A hydraulic shop press has two posts that tie its top beam to its bed. Design the post. Heights are from the floor.

- Worst pull: 64 kN per post, in at the bed pin and out at the top bolts.
- Top: fits between two beam webs 80.5 mm apart, which are bolted up to clamp it. The beam's welding fixture is set to each lot of posts, to keep the 0.5 mm of play. Two M14 bolts cross at 1,242 and 1,278 mm. The beam ends at 1,300 mm.
- Bed: rests on one loose 18 mm pin through the post. Pin heights must run from 80 mm or lower to 690 mm or higher, in steps of 100 mm at most.
- The bed slides along the post with 82 mm between its webs.
- Foot: two M10 bolts, 26 mm apart and 25 mm up, through the outer face.
- Pins and top bolts lie on one line, 22.5 mm in from that face.
- Damp, gritty workshops. 6,000 a year.

The 80.5 mm gap and the clamping bolts call for a post 80 mm wide with flat sides, so I use UPN 80 channel, 1,300 mm long, with its web facing out for the foot bolts. Both flanges are drilled in line from one end in a jig. Rolled channel may be 2 mm over or under its 80 mm. The beam's fixture follows each lot, but the bed's 82 mm gap does not, so channel over 81.5 mm wide is refused on arrival: with its coat it could bind in the bed.

The range of 610 mm in steps of 100 mm at most needs seven steps. Eight 19 mm holes at 88.5 mm pitch run from 77 to 696.5 mm, and give the pin 1 mm of play for coating and dirt.

UPN 80 has 1,100 mm², and its flanges are 8 mm thick at the pins' line. At a pin hole that leaves 796 mm², and 64,000 N over it is 80 MPa. The pins' line lies about 11 mm off the centre of that section, which adds about 150 MPa of bending at the flange tips, or 230 MPa in all. The pin's bearing comes close to that: each flange takes 32 kN on 18 x 8 mm, or 222 MPa. Both are about the yield of S235, so the channel is S355.

The top bolts get 15 mm holes and the foot bolts 11 mm. Powder coat keeps the damp off.

CAD program (FreeCAD, mm):

```python
"""Upright."""

import FreeCAD as App
import Part
from FreeCAD import Vector

HEIGHT = 1300
CHANNEL_DEPTH, CHANNEL_FLANGE = 80, 45  # UPN 80
CHANNEL_WALL = 7.5  # one wall for its web and tapered flanges, of the same section modulus for bending in the web's plane only
HEADER_HOLE = 15
HEADER_PITCH = 36
PIN_HOLE = 19
HOLE_LOW, HOLE_PITCH, HOLE_COUNT = 77, 88.5, 8
FOOT_HOLE, FOOT_PITCH, FOOT_BOLT_Z = 11, 26, 25
HEADER_Z = HEIGHT - CHANNEL_DEPTH
PIN_HOLES = [HOLE_LOW + k * HOLE_PITCH for k in range(HOLE_COUNT)]
HEADER_HOLES = [HEADER_Z + (CHANNEL_DEPTH + s * HEADER_PITCH) / 2 for s in (-1, 1)]


def channel(length):
    inside_width = CHANNEL_DEPTH - 2 * CHANNEL_WALL
    inside = Part.makeBox(inside_width, CHANNEL_FLANGE, length, Vector(-inside_width / 2, CHANNEL_WALL, 0))
    return Part.makeBox(CHANNEL_DEPTH, CHANNEL_FLANGE, length, Vector(-CHANNEL_DEPTH / 2, 0, 0)).cut(inside)


part = channel(HEIGHT)
for d, heights in ((PIN_HOLE, PIN_HOLES), (HEADER_HOLE, HEADER_HOLES)):
    for z in heights:
        part = part.cut(
            Part.makeCylinder(d / 2, 2 * CHANNEL_DEPTH, Vector(-CHANNEL_DEPTH, CHANNEL_FLANGE / 2, z), Vector(1, 0, 0))
        )
for s in (-1, 1):
    part = part.cut(
        Part.makeCylinder(
            FOOT_HOLE / 2,
            2 * CHANNEL_FLANGE,
            Vector(s * FOOT_PITCH / 2, -CHANNEL_FLANGE, FOOT_BOLT_Z),
            Vector(0, 1, 0),
        )
    )

result = part
Part.show(result)
```
